Each formed ABS side panel of our robot is held near its lower edge at two places. Design the fitting that joins the panel's inside to a steel tab on the frame: four per robot, 480 a year, one shape for all.

Datum: the tab's M5 thread, at the tab's underside. The tab is 24 wide and 5 thick, and ends 10 outboard of the thread. At that level the panel's inner face is 17 outboard, measured square to the panel, which in plan runs about 10° askew to the tab at the front places. Going down, it leans inward by 5.1° at the front places and by 6.0° at the rear ones. The screw must go in from below, since the space above is closed once the panel is on. No screw may show outside.

A panel weighs about 1 kg and sees jolts of 5 g in a van; assume that one fitting takes all of it, 50 N.

Since the screw comes from below, the fitting hangs under the tab: a level foot against the steel, and a back that is bonded to the panel.

The foot is 28 × 24 and 6 thick, with a 5.5 hole 17 from the back. Taken alone, it sees 50 × 17/111 = 8 MPa at the hole. The back reaches 20 down, for enough bond area that the joint doesn't peel. It leans 5°, and over that height the steeper rear wall opens a wedge of only 0.35 mm, which the adhesive fills. One shape therefore serves all four places; at the front ones it is turned about its screw by the 10°.

Two ribs, 3 thick, join foot and back at the sides. The 18 mm between them leaves room for the screw's head and a key.

It is printed in PA12 powder. The fitting is primed, and then bonds to the ABS with methacrylate. The slanted back and the pocket cost nothing extra there, and no mould has to be paid for.

The model, in OpenSCAD:

```openscad
/*
Lower cleat, drawn upside down: z = 0 lies against the tab's underside, and z points down. x runs inboard from the back, with the tab's thread at x = 17.
*/

$fn = 96;

CLEAR = 5.5;  // M5
CLEAT = [28, 24, 20];
CLEAT_FOOT = 6;
CLEAT_HOLE = 17;
CLEAT_HUNG = 5;
eps = 0.01;

lean = CLEAT_HUNG;

length = CLEAT[0];
width = CLEAT[1];
height = CLEAT[2];

// A side view, drawn out evenly about y = 0.
module across(width) {
    rotate([90, 0, 0])
        linear_extrude(height = width, center = true)
            children();
}

module block(x0, x1, y0, y1, z0, z1) {
    translate([x0, y0, z0])
        cube([x1 - x0, y1 - y0, z1 - z0]);
}

difference() {
    across(width)
        polygon([
            [0, 0],
            [length, 0],
            [length, CLEAT_FOOT],
            [7, height],
            [height * tan(lean), height]
        ]);

    block(6, length + eps, 3 - width / 2, width / 2 - 3, CLEAT_FOOT, height + eps);

    translate([CLEAT_HOLE, 0, -eps])
        cylinder(d = CLEAR, h = height + 2 * eps);
}
```
